Near the stern of a small workboat, four M4 screws on each side tie hull and deck together across their bonded seam. This part receives them inside.

Positions are from the centre of its flat seat:
- Screws arrive square to the seat at 36 mm fore and aft, 14 mm up and down.
- Their tips stand 6 to 6.7 mm beyond the seat.
- They pass through 4.5 mm holes in hull and deck.
- The seat's recess is 100 x 42 mm.
- The two lower screws are fitted while the boat is open. The upper two go in after the deck is bonded on, when nobody can reach behind.
- Lifting by the stern can put 270 N across the seam.
- Salt damp, and no access for the boat's life.

Two per boat, 120 a year.

Loose nuts are ruled out, because the upper screws are driven with the boat closed. The threads therefore belong in the plate itself, and the lower pair of screws holds it in place until the deck is on.

It is laser-cut from 4 mm stainless 316, then drilled and tapped M4 in a jig. At 0.7 mm pitch, 4 mm gives more than five full turns, and the screw tips still pass right through. Stainless suits a place that stays damp and is never seen again.

The outline is 98 x 40 mm with 4 mm corners, which leaves 1 mm of play all round in the recess to line up the lower holes. Once the lower screws are in, their 4.5 mm holes let the plate shift only 0.25 mm, and the upper holes give another 0.25 mm. So the deck's holes must lie within 0.5 mm of the plate's when the seam sets, and the lower screws stay slack until the upper two have started. If two screws carried the whole 270 N, each would bear on the plate with 135 / (4 x 4) = 8.4 MPa, so strength doesn't set the thickness; the thread does.

The part in build123d (millimetres):

```python
"""Quarter plate."""

from build123d import *

QUARTER_PITCH = (72, 28)
QUARTER_T = 4


def spots(points, z=0.0, on=Location()):
    return [on * Pos(x, y, z) for x, y in points]


QUARTER_SPOTS = [(a * QUARTER_PITCH[0] / 2, b * QUARTER_PITCH[1] / 2) for b in (-1, 1) for a in (-1, 1)]


def holes(places, diameter, depth, above=0.0):
    """Flat-bottomed holes into the piece being built, down each place's z axis."""
    add([Solid.make_cylinder(diameter / 2, depth + above, Plane.XY.offset(-depth)).moved(place) for place in places], mode=Mode.SUBTRACT)


def outline(points, radius=0.0, plane=Plane.XY):
    """A closed sketch through these corners."""
    with BuildSketch(plane) as sketch:
        with BuildLine():
            Polyline(*points, close=True)
        make_face()
        if radius:
            fillet(sketch.vertices(), radius)
    return sketch.sketch


def plate(points, thickness, radius=0.0):
    extrude(outline(points, radius), thickness, dir=(0, 0, 1))


def mirrored(half):
    """A whole outline from its half on the +y side."""
    return [*half, *((x, -y) for x, y in half[::-1] if y)]


def rectangle(length, width, x=0.0):
    return mirrored([(x - length / 2, width / 2), (x + length / 2, width / 2)])


QUARTER_PLATE = (QUARTER_PITCH[0] + 26, QUARTER_PITCH[1] + 12)

with BuildPart() as pad:
    plate(rectangle(*QUARTER_PLATE), QUARTER_T, 4)
    holes(spots(QUARTER_SPOTS, QUARTER_T), 4, QUARTER_T)

result = pad.part
```
